Fine dust has to be wiped off a linear module before it gets under the moving table. A soft wiper sits behind a plastic plate at each end of the table and rubs along the body.

With heights from the body's top face:
- The plate's pocket is 52.8 mm wide and 3.5 mm deep along the travel, with its roof at 6.9 mm, but no roof over the middle 14 mm. It is open below. The table's end closes its back from 1 mm upward, except for the band's opening, 22 mm wide and up to 5.7 mm high. In that opening a sliding piece, 15 mm wide, stands flush with the table's end and reaches down to the band.
- A steel cover band, 21 mm wide, lies in a recess 21.5 mm wide. Its top is 1.25 mm below the body's top.
- Both the band's full width and the body's top beside it are to be wiped.
- Drag must stay low, and the band must not be scratched or lifted.
- It is a wearing part: a fitter changes it after taking off the plate, without glue. 1,200 go into new modules each year.

The surface to wipe has a step in it, so the wiper needs the same step. I cut it from 4 mm felt sheet: soft on the band, able to hold dust, and cheap enough to throw away. A steel-rule die cuts the outline in one stroke.

In the middle a tongue, 21.3 mm wide, reaches into the recess. It covers the whole 21 mm band and still has 0.1 mm at each side. To its left and right the wings end higher, on the body's top. Both levels are drawn 0.3 mm below the surface that they wipe, so the felt presses lightly everywhere and has a little to wear.

It is as wide as the pocket and reaches its roof, which backs it up on both sides of the open middle. Being 4 mm thick in a 3.5 mm pocket, it is squeezed when the plate is screwed on, and needs no glue. Over the middle 14 mm, where there is no roof, this squeeze between the plate and the sliding piece keeps it down on the band. The corners are rounded by 0.5 mm.

CAD program (build123d, mm):

```python
"""Wiper felt. Its back lies at x = 0, against the table (carriage); the top face of the body (profile) lies at z = 60."""

from build123d import *

FRAME = 60
LEDGE_Z = 57.5
CARRIAGE_Z = 79
CARRIAGE_BEVEL = 2
T_SLOT_DEPTH = 10.5
T_SLOT_Z = CARRIAGE_Z - T_SLOT_DEPTH
WIPER_WALL = 1.6
FELT_T, FELT_PRESS, FELT_TONGUE_W = 4, 0.3, 21.3  # squeezed behind the plate, and pressed on band and profile
FELT_W, FELT_Z = FRAME - 2 * CARRIAGE_BEVEL - 2 * WIPER_WALL, T_SLOT_Z - WIPER_WALL
FLOOR_R = 0.5
MAGNET_T = 1
TAPE_T = 0.1
BAND_T = 0.15
BAND_Z = LEDGE_Z + MAGNET_T + TAPE_T
BAND_TOP_Z = BAND_Z + BAND_T


def both_sides(points):
    """An outline that is symmetric about the centre plane."""
    return [*points, *[(-y, z) for y, z in reversed(points)]]


def felt_corners():
    """Its tongue wipes the whole width of the band, and its wings the profile's top."""
    wing_z = FRAME - FELT_PRESS
    return both_sides([(FELT_TONGUE_W / 2, BAND_TOP_Z - FELT_PRESS), (FELT_TONGUE_W / 2, wing_z), (FELT_W / 2, wing_z), (FELT_W / 2, FELT_Z)])


with BuildPart() as felt:
    with BuildSketch(Plane.YZ) as outline:
        Polygon(*felt_corners(), align=None)
        fillet(outline.vertices(), FLOOR_R)
    extrude(amount=FELT_T)

result = felt.part
```
